The underside of a robot vacuum's dock has to be closed, and the mains modules inside need a floor to stand on.

- Datum: floor, on the centre line at the pedestal's front skin; y rearward, z up (mm).
- The pedestal's opening is 259.8 wide at y 18, where its sides bow out most, with a radius of 316.4. It ends at y 99.4, in corners of radius 14.4. Its foot is ±128.8 wide, with front corners of radius 43 on a front line at y -41. It lies behind an arc of radius 173 about (0, -180), which leaves its two tips at y -38.7.
- Pedestal roof: underside at z 120, 3 thick, with 3.3 mm holes at (±116, -2) and (±108, 82). The tower above has pilots for 2.9 mm screws there. All three pieces must be held together from below.
- Power supply, 76 × 51, at (-62, 46): holes 69 × 44 apart. Relay at (72, 42): holes 48 apart in y. Both seats at z 11.
- An air elbow, 33.6 across, lies at x 0, z 50, from y 57 to 81.
- Rubber feet 3 high.
- Dock mass 2.8 kg; 230 V inside.
- 100,000 a year.

With 230 V modules standing on it, the base has to resist flame, so it is moulded in ABS V0. It is a 3 mm plate on 3 mm feet, with a 0.3 mm gap to the pedestal's wall.

Four hollow posts rise 114 mm to the pedestal's roof. A screw goes up inside each, through the post's 2 mm top and the roof, and into the tower. Four screws thus clamp three mouldings, and the posts pass the tower's weight to the floor.

Such tall posts need draft: they grow from 13.6 mm at the top to about 16 mm at the plate. The mould cores them from below, which leaves 1.8 mm of wall and avoids sink marks.

Short bosses lift supply and relay to z 11. Two ribs, 12 mm wide, cradle the elbow at z 33.2. Two more, 4 mm high, run across part of the plate. Everything lies along one draw, so no slides are needed.

The model, in CadQuery:

```python
"""Dock base. Here y is 180 more than in the brief; x and z are the same."""

import math
import cadquery as cq

SIDES = (1, -1)  # left, right
THIN = 1.8
STOUT = 3
DRAFT = 0.6
BIG_CLEAR = 3.3
SMALL_PILOT = 1.7
Z_PORT = 50
DOCK_HALF, DOCK_FRONT, DOCK_BACK, DOCK_WAIST, R_DOCK_SIDE, R_DOCK_CORNERS = 133.5, 106, 283, 198, 320, (36, 18)
Z_TOWER = 123
Y_HOLLOW = 180
R_HOLLOW = 320
R_FOOT = 170
Z_BASE, BASE_POSTS = 3, [(s * x, y) for x, y in ((116, 178), (108, 262)) for s in SIDES]
Y_RISER = 261
DUCT_D = 30
SUPPLY, SUPPLY_SIZE, RELAY, Z_MODULES = (-62, 226), (76, 51), (72, 222), 11


def corners(at, size, inset):
    return [(at[0] + a * (size[0] / 2 - inset), at[1] + b * (size[1] / 2 - inset)) for a in SIDES for b in SIDES]


SUPPLY_SCREWS = corners(SUPPLY, SUPPLY_SIZE, 3.5)
RELAY_SCREWS = [(RELAY[0], RELAY[1] + s * 24) for s in SIDES]


def level(z):
    return cq.Workplane("XY", origin=(0, 0, z))


def rods(points, d, z0, z1):
    """Round posts, d across at z1 and thicker toward z0 by the draft."""
    high = abs(z1 - z0)
    r0 = d / 2 + high * math.tan(math.radians(DRAFT))
    return cq.Workplane("XY").newObject(
        [cq.Solid.makeCone(r0, d / 2, high, cq.Vector(x, y, z0), cq.Vector(0, 0, z1 - z0)) for x, y in points]
    )


def pilots(points, d, z0, z1):
    """Cored holes for thread-forming screws, d across at half their depth."""
    return rods(points, d - abs(z1 - z0) * math.tan(math.radians(DRAFT)), z0, z1)


def pedestal(inset):
    edge = inset + 0.6
    front, back = DOCK_FRONT + edge, DOCK_BACK - edge
    x_waist = DOCK_HALF - edge
    x_front, x_back = (
        DOCK_HALF - R_DOCK_SIDE + math.sqrt((R_DOCK_SIDE - edge) ** 2 - (y - DOCK_WAIST) ** 2) for y in (front, back)
    )
    hollow = level(Z_BASE).center(0, Y_HOLLOW - R_HOLLOW).circle(R_HOLLOW + inset).extrude(STOUT)
    return (
        level(Z_BASE)
        .moveTo(-x_front, front)
        .lineTo(x_front, front)
        .threePointArc((x_waist, DOCK_WAIST), (x_back, back))
        .lineTo(-x_back, back)
        .threePointArc((-x_waist, DOCK_WAIST), (-x_front, front))
        .close()
        .extrude(STOUT)
        .edges("|Z").edges(">Y").fillet(R_DOCK_CORNERS[1] - edge)
        .cut(hollow)
        .edges("|Z").edges("<Y").fillet(15 - inset)
    )


def foot(inset):
    return (
        level(Z_BASE)
        .center(0, (136 + 192) / 2)
        .rect(2 * (131.8 - inset), 192 - 136 - 2 * inset)
        .extrude(STOUT)
        .edges("|Z").edges("<Y").fillet(46 - inset)
        .edges("|Z").edges(">Y").fillet(3)
        .cut(level(Z_BASE).circle(R_FOOT + inset).extrude(STOUT))
    )


top, under = Z_BASE + STOUT, Z_TOWER - STOUT

base = pedestal(STOUT + 0.3).union(foot(STOUT + 0.3))
for x0, y in ((0, 205), (-20, 252)):
    base = base.union(level(top - 1).center((x0 + 124) / 2, y).rect(124 - x0, 1.4).extrude(5, taper=DRAFT))

base = (
    base.union(rods(BASE_POSTS, 13.6, top - 1, under))
    .cut(rods(BASE_POSTS, 10, Z_BASE, under - 2))
    .cut(level(under - 3).pushPoints(BASE_POSTS).circle(BIG_CLEAR / 2).extrude(4))
    .union(rods(SUPPLY_SCREWS + RELAY_SCREWS, 5, top - 1, Z_MODULES))
    .cut(pilots(SUPPLY_SCREWS + RELAY_SCREWS, SMALL_PILOT, Z_MODULES, top - 1))
)

for y in (Y_RISER - 5, Y_RISER - 18):  # cradle under the elbow
    high = Z_PORT - DUCT_D / 2 - THIN - (top - 1)
    base = base.union(level(top - 1).center(0, y).rect(12, 2).extrude(high, taper=DRAFT))

result = base
```
